- Closes the lower back of a climbing robot's frame and carries a bolt tester.
- Datum: the middle of the frame's back; x across, z up along the body.
- Frame rails: 20 mm wide along x = ±90, with T-slots for M4 nuts.
- Tester: 156 mm wide, from z = −193 to −17, 1.4 kg. Two straps, 25 x 1.5 mm, go round it and into the frame at x = ±74, z = −44 and −172.
- A ledge under the tester takes its weight on two M3 screws at x = ±20, z = −204. Worst load: 69 N down, in a 5 g knock.
- The tester's supply lead turns into the frame near x = 65, between z = −228 and −250.
- The next cover starts at z = −8.
- Damp indoor air.
- Number a year: 10.

Since the ledge carries the tester's weight and the straps only hold it against the back, a flat plate is enough. I cut it by laser from 2 mm 5052 and powder-coat it.

It is 200 mm wide and reaches from z = −232 to −10, which leaves 2 mm to the next cover. On the right it ends 16 mm higher, so the supply lead can turn in without rubbing on an edge.

Four slots of 4 x 28 mm pass the straps with room to thread them. The ledge's two 3.4 mm holes bear 69 N / (2 x 3 x 2 mm²) = 6 MPa. A window of 110 x 80 mm behind the tester, which still rests on the plate all round it, saves about 47 g.

Six 4.5 mm holes over the rails, at z = −30, −113 and −182, take M4 screws into slot nuts. The cover comes off with the tester still strapped on.

The model, in CadQuery:

```python
"""Lower cover, drawn flat from the brief's datum: Y here is the brief's z, and +Z points out of the frame."""

import cadquery as cq

SHEET = 2
CLEAR = {2.5: 2.9, 3: 3.4, 4: 4.5, 5: 5.5, 8: 9}
CELL = 20
HALF_W = 100
RAIL_X = HALF_W - CELL / 2
LOWER_COVER_Z = (-232, -10)
LOWER_SCREWS_Z = (-30, -113, -182)
TESTER = (156, 166, 53)
TESTER_Z = -105
TESTER_CAP = 5
STRAPS_Z = (-44, -172)
STRAP_W = 25
STRAP_SLOT_X = 73
LEDGE_SCREWS_X = (-20, 20)
LEDGE_SCREW = 11
LEDGE_Z = TESTER_Z - TESTER[1] / 2 - TESTER_CAP


def windows(points, x, y, r):
    return cq.Workplane("XY").pushPoints(points).rect(x, y).extrude(SHEET).edges("|Z").fillet(r)


LOWER_SCREWS = [(s * RAIL_X, z) for s in (-1, 1) for z in LOWER_SCREWS_Z]
LEDGE_SCREWS = [(x, LEDGE_Z - LEDGE_SCREW) for x in LEDGE_SCREWS_X]

low, high = LOWER_COVER_Z
result = (
    cq.Workplane("XY")
    .polyline([(-HALF_W, low), (-20, low), (-20, low + 16), (HALF_W, low + 16), (HALF_W, high), (-HALF_W, high)])
    .close()
    .extrude(SHEET)
    .edges("|Z")
    .fillet(3)
    .cut(windows([(s * (STRAP_SLOT_X + 1.5), z) for s in (-1, 1) for z in STRAPS_Z], 4, STRAP_W + 3, 1.5))
    .cut(windows([(0, TESTER_Z)], 110, 80, 8))
    .faces(">Z")
    .workplane(origin=(0, 0, 0))
    .pushPoints(LOWER_SCREWS)
    .hole(CLEAR[4])
    .faces(">Z")
    .workplane(origin=(0, 0, 0))
    .pushPoints(LEDGE_SCREWS)
    .hole(CLEAR[3])
)
```
